The electrical box on the front of a walker needs its right-hand end wall, which also carries an M12 cable gland, an M14 fuse holder reaching 43 mm in, and a snap-in switch for a 23 mm hole with a 26 mm rim. Measure from the lower rear edge of the box's tray. The tray's floor and back are bent with a 4 mm outer radius, and its front is at 86.5 mm.

A removable cover closes over it with inner faces at 86.5 mm forward, 158.5 mm up and 33.5 mm back, and its bends have a 2 mm inner radius. The walker's base fills the space behind the tray up to 117 mm. Inside, a contactor stands between 95 and 153 mm up, its side 38 mm from this wall's outer face. The wall never comes off the tray; hands work the switch daily. Two a year.

Since tray and cover close the other sides, this end can stay flat: 2 mm DC01 sheet, laser cut with all its holes, welded and powder coated with the tray. No bend and no tool is needed for two a year.

The outline follows the tray to 86.5 mm forward and 158.5 mm up. Above 118 mm it steps back over the base, 1 mm clear of it. It stops at 32.7 mm back, 0.8 mm short of the cover's rear flange, because the coat and the bends need that room if the cover is to slide on. The lower corners have the tray's 4 mm radius.

The fuse holder reaches 43 mm in and would hit the contactor, 38 mm away, so it sits below it at 60 mm. The switch is at 27 mm, which leaves 13 mm between its rim and the fuse's hole. The shallow gland can go in front of the contactor, at 136 mm. All three share one line 57 mm forward, with holes of 12.2, 14.2 and 23 mm.

CAD program (FreeCAD, mm):

```python
"""Box end right, lying flat: from the tray's lower rear edge x runs forward and y up; z runs out of the box from the wall's inner face."""

import FreeCAD as App
import Part
from FreeCAD import Vector

BASE_TOP = 162
BOX_LOW = 45
BOX_HIGH = 160
BOX_DEEP = 88
BOX_BACK = -35
LID_T = 1.5
SHEET, SHEET_R = 2, 2  # of the tray and its ends
LID_PLAY = 0.8  # between the ends and the cover's rear flange, for the coat and the bends
BOX_STEP = BASE_TOP + 1 - BOX_LOW  # the box reaches back over the walker's base from this height
TRAY_DEEP = BOX_DEEP - LID_T
TRAY_HIGH = BOX_HIGH - LID_T
FITTING_X, DATA_Z, FUSE_Z, SWITCH_Z = 57, 136, 60, 27
DATA_HOLE, FUSE_HOLE, SWITCH_HOLE = 12.2, 14.2, 23
holes = [(DATA_HOLE, DATA_Z), (FUSE_HOLE, FUSE_Z), (SWITCH_HOLE, SWITCH_Z)]

rear = BOX_BACK + LID_T + LID_PLAY
corners = [(0, 0), (TRAY_DEEP, 0), (TRAY_DEEP, TRAY_HIGH), (rear, TRAY_HIGH), (rear, BOX_STEP), (0, BOX_STEP)]
plan = Part.Face(Part.makePolygon([Vector(x, y, 0) for x, y in corners + corners[:1]]))
end = plan.extrude(Vector(0, 0, SHEET))

for y, r in [(0, SHEET_R + SHEET), (TRAY_HIGH, SHEET_R)]:
    upright = [e for e in end.Edges if abs(e.CenterOfMass.z - SHEET / 2) < 0.01]
    end = end.makeFillet(r, [e for e in upright if abs(e.CenterOfMass.y - y) < 0.01])

for d, z in holes:
    end = end.cut(Part.makeCylinder(d / 2, SHEET + 2, Vector(FITTING_X, z, -1)))

result = end
Part.show(result)
```
